Inside a robot's forearm, this middle one of three nested shafts carries up to 7.1 N m at 3,000 rpm from a belt pulley to a wrist gear, and 1,500 are made a year. Distances run from the gear's shoulder: its external spline, module 1 with 20 teeth and 20 degree flanks, lies at 10 to 26; the pulley, bored 25 F7 with a 4 mm key, at 617 to 642; and a 25 x 37 x 7 ball bearing at 642 to 649. A 15 mm shaft turns inside and a tube bored 32 turns outside, neither may be touched, and the tube is pushed onto the gear blindly from behind.

The neighbours leave an annulus between 15 and 32. A tube 28 outside and 18 inside keeps 2 clear outside and 1.5 inside. It first whirls near 9,600 rpm, three times its speed. At 7.1 N m it twists by 7,100 × 648 / (81,000 × 50,000) = 0.00114 rad.

It is made from precision tube in 42CrMo4, so only the ends need work. The front has a broached socket for the spline, with 0.04 of play and a run-out groove for the broach. A 2.5 chamfer leads it onto the gear, which can't be seen during assembly. The front end stays 1 short of the gear's shoulder, so the tube never pushes on it.

At the back the tube steps down to 25, and the step locates the pulley. The seat is ground for the bearing. The keyseat is 2.5 deep, as the wall there is only 3.5.

CAD program (CadQuery, mm):

```python
"""A5 drive tube. Z runs along it toward the pulley; the gear's shoulder, from which the brief measures, lies at z = -480."""

import math
import cadquery as cq


def polar(radius, angle):
    return radius * math.cos(math.radians(angle)), radius * math.sin(math.radians(angle))


LEAD_IN = 0.5  # chamfer of bores and spigots
TIGHT = 0.01  # interference of a pressed bearing ring, as k5 or M5 give it
FOREARM_LENGTH = 820
REAR = 190
CROSS_AXIS = 240
A5_MODULE, A5_TEETH, A5_BORE = 1, 20, 18
SPLINE_LENGTH, HOB_RUN_OUT, SPLINE_PLAY = 16, 10, 0.04
KEY_WIDTH, KEY_LENGTH, KEY_DEPTH = 4, 12, 2.5  # DIN 6885 A; one size, as the tubes' walls take no deeper seat
A5_PINION_END = 126
A5_PINION_SHOULDER = A5_PINION_END - SPLINE_LENGTH - HOB_RUN_OUT
MOTOR_BELT_PLANE = 44
APEX = CROSS_AXIS - FOREARM_LENGTH
END_FLOAT = 1  # at the tubes' front shoulders
A5_TUBE_FRONT = APEX + A5_PINION_SHOULDER + END_FLOAT
A5_PULLEY_SEAT = 137
A5_TUBE = [
    (A5_BORE / 2, A5_TUBE_FRONT + 2.5),
    (A5_BORE / 2 + 2.5, A5_TUBE_FRONT),
    (28 / 2 - 1, A5_TUBE_FRONT),
    (28 / 2, A5_TUBE_FRONT + 1),
    (28 / 2, A5_PULLEY_SEAT),
    ((25 + TIGHT) / 2, A5_PULLEY_SEAT),
    ((25 + TIGHT) / 2, 169 - LEAD_IN),
    ((25 + TIGHT) / 2 - LEAD_IN, 169),
    (A5_BORE / 2, 169),
]  # (radius, z)
A5_TUBE_KEY = REAR - MOTOR_BELT_PLANE + 3


def involute(radius, pitch_radius):
    """The angle by which a 20 degree flank at this radius has left its place on the pitch circle."""
    pressure = math.radians(20)
    angle = math.acos(min(pitch_radius * math.cos(pressure) / radius, 1))
    return math.tan(angle) - angle - math.tan(pressure) + pressure


def spline_outline(module, teeth, play=0):
    """An involute spline; with play, its socket."""
    pitch_radius = module * teeth / 2
    radii = [pitch_radius + h * module for h in (-1.25, -0.5, 0.2, 1)]
    flank = [(r + play, math.degrees(math.pi / 2 / teeth - involute(r, pitch_radius) + play / r)) for r in radii]
    return [polar(r, k * 360 / teeth + side * a) for k in range(teeth) for side in (-1, 1) for r, a in flank[::-side]]


RELIEF_DIAMETER = A5_MODULE * (A5_TEETH + 2) + 0.5
RELIEF_START, RELIEF_END = APEX + A5_PINION_END + 1, APEX + A5_PINION_END + 4

tube = cq.Workplane("XZ").polyline(A5_TUBE).close().revolve(360, (0, 0, 0), (0, 1, 0))

relief = (
    cq.Workplane("XY", origin=(0, 0, RELIEF_START))
    .circle(RELIEF_DIAMETER / 2)
    .extrude(RELIEF_END - RELIEF_START)
)

socket = (
    cq.Workplane("XY", origin=(0, 0, A5_TUBE_FRONT))
    .polyline(spline_outline(A5_MODULE, A5_TEETH, SPLINE_PLAY))
    .close()
    .extrude(RELIEF_START - A5_TUBE_FRONT)
)

# The floor of a keyseat on a shaft along z
key_plane = cq.Plane(origin=(25 / 2 - KEY_DEPTH, 0, A5_TUBE_KEY), xDir=(0, 0, 1), normal=(1, 0, 0))
keyseat = cq.Workplane(key_plane).slot2D(KEY_LENGTH, KEY_WIDTH).extrude(KEY_WIDTH)

result = tube.cut(relief).cut(socket).cut(keyseat)
```
